Behind a mower's engine stands a generator, in an open bay that operators reach into. It needs a cover against hands, dropped tools and falling grass.

Sizes in mm, from the generator's axis and the deck it stands on:
- Generator: 130 high, feet reaching 91 to each side, body reaching 60 ahead and behind. It gives off heat. To fit and tension its belt, it slides up to 19 forward and 25 back.
- Its cable leaves at the right, 70 high, bends forward and needs 127 from the axis.
- The engine's housing is 62 ahead, but begins 135 above the deck. The space under it is open to the sides. Its rear corners are rounded: at 132 to each side it is 88 ahead.
- As the deck is lowered, a fixed wall comes within 87 behind. With the deck at its lowest, the wall is 152 behind and begins 250 above the deck. The space below it is open to the rear.
- The deck is 3 mm sheet, free for fastening beyond 103 to each side. Just inside that, a rib 5 thick and 28 high runs from front to back on each side.

The engine shakes everything at 53 Hz. The cover must come off with a spanner, and 300 are made each year.

Space front to back is short, and the generator slides in under the engine's housing. So the cover is in two pieces of 2 mm S235 sheet: a hat that lifts off, which the program below builds, and a front screen that stays on the deck. The hat has only four folds, and a rear wall that is welded in. Air moves through slots from end to end.

The hat runs from 57 mm ahead of the brief's axis to 83 behind. That leaves 5 mm to the engine's housing and 4 to the wall at the closest point of the deck's travel. The side walls are 264 mm apart outside, which clears the bent cable by 3 mm. The top is 200 mm above the deck.

Six upright slots in each side, 70 by 7 mm, let heat out and are too narrow for a finger to follow through easily. The feet turn outward by 24 mm, with four 6.6 mm holes for M6 bolts. Their lock nuts sit under the deck, so the fitter needs a second spanner there. Both pieces are powder coated.

A hat with open ends wouldn't keep hands out. Its front would be open for 135 mm under the engine's housing, and by up to 31 mm beside the housing's rounded corners. With the deck at its lowest, its whole rear would be open: the wall is 69 mm away and begins 50 mm above the cover's top. So both ends are closed, with slots 4 mm wide, which stop a fingertip, and notches for the ribs. They end 4 mm above the deck, to let water out.

The rear wall is flush with the hat's rear edge. It is welded in along the top and both sides, since on a fold alone it would swing at about 40 Hz, too near the engine's 53. Its inner face is 81 mm behind the brief's axis, but the generator reaches 85 when slid fully back. So the designers of the generator's drive and the deck are asked to move the generator and its slots 10 mm forward, with a belt 20 mm shorter, which keeps the whole slide and leaves 6 mm to the wall.

The screen can't be part of the hat, which would then catch under the engine's housing when lifted. It is asked of the deck's designer as a piece of its own, with one row of 19 slots, 70 by 4 mm. Its inner face is 92 mm ahead of the brief's axis, which leaves 3 mm to the moved generator when slid fully forward. It is 264 mm wide and 131 high, 4 below the housing, and its top edge is turned forward by 10 mm to stiffen it against the engine's shaking. Its sides are 127 mm high and turn back to within 2 mm of the hat. The right one has a notch for the 12 mm cable, 26 mm long and 16 high, with its middle 60 above the deck. It is open to the rear so that the cable can be laid in, and edged with rubber against chafing.

Above these sides, two cheeks of the hat reach forward beside the housing's corners. The gaps left there and behind the housing are at most 10 mm wide, and 68 mm or more from the generator.

Two M6 bolts hold the screen by feet like the hat's, 73 mm ahead of the brief's axis and 146 to each side. The deck's designer is asked for their 6.6 mm holes too. The screen goes in from behind, before the generator. Without it the front is open to hands, so no mower may run with the hat alone.

The slots pass air through 105 cm² at the rear and 53 at the front, where an open end would have 515. So the generator's temperature at full output must be measured on the first machine.

CAD program (FreeCAD, mm):

```python
"""The inner cover's hat; the front screen is a piece of its own. The deck's top is z = 0, and +y points to the rear.

The brief's generator axis stands at x = 0, y = 217; the cover is drawn for a generator moved to y = 207.
"""

import math
import FreeCAD as App
import Part
from FreeCAD import Vector

SIDES = (1, -1)
COVER_HALF, COVER_T, COVER_H, COVER_FOOT, COVER_FRONT, COVER_REAR = 132, 2, 200, 24, 160, 300
COVER_BOLTS = [(s * (COVER_HALF + 14), y) for s in SIDES for y in (COVER_FRONT + 20, COVER_REAR - 30)]
CHEEK_FRONT, HOUSING_CUT_HALF, HOUSING_CUT_R = 141, 148, 67  # the hat's top clears the engine's housing by 5, round its rear corners too
SCREEN_H = 131  # the front screen, which closes the space under the housing
END_SLOT, END_SLOTS, END_PITCH = (70, 4), 19, 10  # too narrow for a fingertip
RIB_X, RIB_NOTCH_W, RIB_NOTCH_H = 100, 7, 30  # the deck's ribs are 5 thick and 28 high


def rounded(corners):
    """A face through corners (x, y) or (x, y, radius)."""
    points, edges, ends = [Vector(c[0], c[1], 0) for c in corners], [], []
    for k, corner in enumerate(corners):
        p, r = points[k], corner[2] if len(corner) > 2 else 0
        a = (points[k - 1] - p).normalize()
        b = (points[(k + 1) % len(points)] - p).normalize()
        half = a.getAngle(b) / 2
        reach = r / math.tan(half)
        ends.append((p + a * reach, p + b * reach))
    for k, (start, end) in enumerate(ends):
        before = ends[k - 1][1]
        if (start - before).Length > 1e-6:
            edges.append(Part.LineSegment(before, start).toShape())
        r = corners[k][2] if len(corners[k]) > 2 else 0
        if r:
            p = points[k]
            a, b = (start - p).normalize(), (end - p).normalize()
            half = a.getAngle(b) / 2
            middle = p + (a + b).normalize() * (r / math.sin(half) - r)
            edges.append(Part.Arc(start, middle, end).toShape())
    return Part.Face(Part.Wire(edges))


def both_halves(corners):
    """The corners of a shape that is symmetric about x = 0, from those of its right half."""
    return corners + [(-c[0], *c[1:]) for c in corners[::-1]]


def folded(middle, t, r):
    """The section of sheet t thick that is bent along the middle line, with inside radius r."""
    points = [Vector(x, y, 0) for x, y in middle]
    normals = [Vector(-(b - a).y, (b - a).x, 0).normalize() for a, b in zip(points, points[1:])]
    left, right = [], []
    for k, p in enumerate(points):
        a, b = normals[max(k - 1, 0)], normals[min(k, len(normals) - 1)]
        out, turn = (a + b) * (t / 2 / (1 + a.dot(b))), a.cross(b).z
        radii = (0, 0) if abs(turn) < 1e-9 else (r, r + t) if turn > 0 else (r + t, r)
        left.append(((p + out).x, (p + out).y, radii[0]))
        right.append(((p - out).x, (p - out).y, radii[1]))
    return rounded(right + left[::-1])


def sheet(middle, t, front, rear):
    """Sheet bent along the middle line (x, z), from y = front to y = rear."""
    section = folded(middle, t, t)
    section.rotate(Vector(0, 0, 0), Vector(1, 0, 0), 90)
    section.translate(Vector(0, front, 0))
    return section.extrude(Vector(0, rear - front, 0))


def slot(centre, across, length, width):
    """The face of an upright slot; across is the unit vector along its width."""
    side, up, tip = across * (width / 2), Vector(0, 0, (length - width) / 2), Vector(0, 0, length / 2)
    a, b = centre + side - up, centre + side + up
    c, d = centre - side + up, centre - side - up
    edges = [Part.LineSegment(a, b), Part.Arc(b, centre + tip, c), Part.LineSegment(c, d), Part.Arc(d, centre - tip, a)]
    return Part.Face(Part.Wire([e.toShape() for e in edges]))


t, wall = COVER_T, COVER_HALF - COVER_T / 2
hat = both_halves([(COVER_HALF + COVER_FOOT, t / 2), (wall, t / 2), (wall, COVER_H - t / 2)])
cheeks = both_halves([(wall, SCREEN_H - t), (wall, COVER_H - t / 2)])  # they stand just above the screen's sides
cover = sheet(hat, t, COVER_FRONT, COVER_REAR).fuse(sheet(cheeks, t, CHEEK_FRONT, COVER_FRONT)).removeSplitter()

housing = rounded(both_halves([(HOUSING_CUT_HALF, 60), (HOUSING_CUT_HALF, COVER_FRONT, HOUSING_CUT_R)]))
cover = cover.cut(housing.extrude(Vector(0, 0, COVER_H + 1)))  # room for the engine's housing

rear_w = 2 * COVER_HALF - 1.5 * t
rear_wall = Part.makeBox(rear_w, t, COVER_H - 2.75 * t, Vector(-rear_w / 2, COVER_REAR - t, 2 * t))
cover = cover.fuse(rear_wall).removeSplitter()  # the rear wall, welded in

cuts = []
for k in range(END_SLOTS):
    for z in (112 - 40, 112 + 40):
        centre = Vector((k - (END_SLOTS - 1) / 2) * END_PITCH, COVER_REAR - 2 * t, z)
        cuts.append(slot(centre, Vector(1, 0, 0), *END_SLOT).extrude(Vector(0, 4 * t, 0)))
for s in SIDES:
    corner = Vector(s * RIB_X - RIB_NOTCH_W / 2, COVER_REAR - 2 * t, -RIB_NOTCH_H)
    cuts.append(Part.makeBox(RIB_NOTCH_W, 4 * t, 2 * RIB_NOTCH_H, corner))
for k in range(6):
    centre = Vector(-COVER_HALF - 1, (COVER_FRONT + COVER_REAR) / 2 + (k - 2.5) * 18, 85)
    cuts.append(slot(centre, Vector(0, 1, 0), 70, 7).extrude(Vector(2 * (COVER_HALF + 1), 0, 0)))
for x, y in COVER_BOLTS:
    cuts.append(Part.makeCylinder(3.3, 3 * t, Vector(x, y, -1.5 * t)))
cover = cover.cut(cuts).removeSplitter()

result = cover
Part.show(result)
```
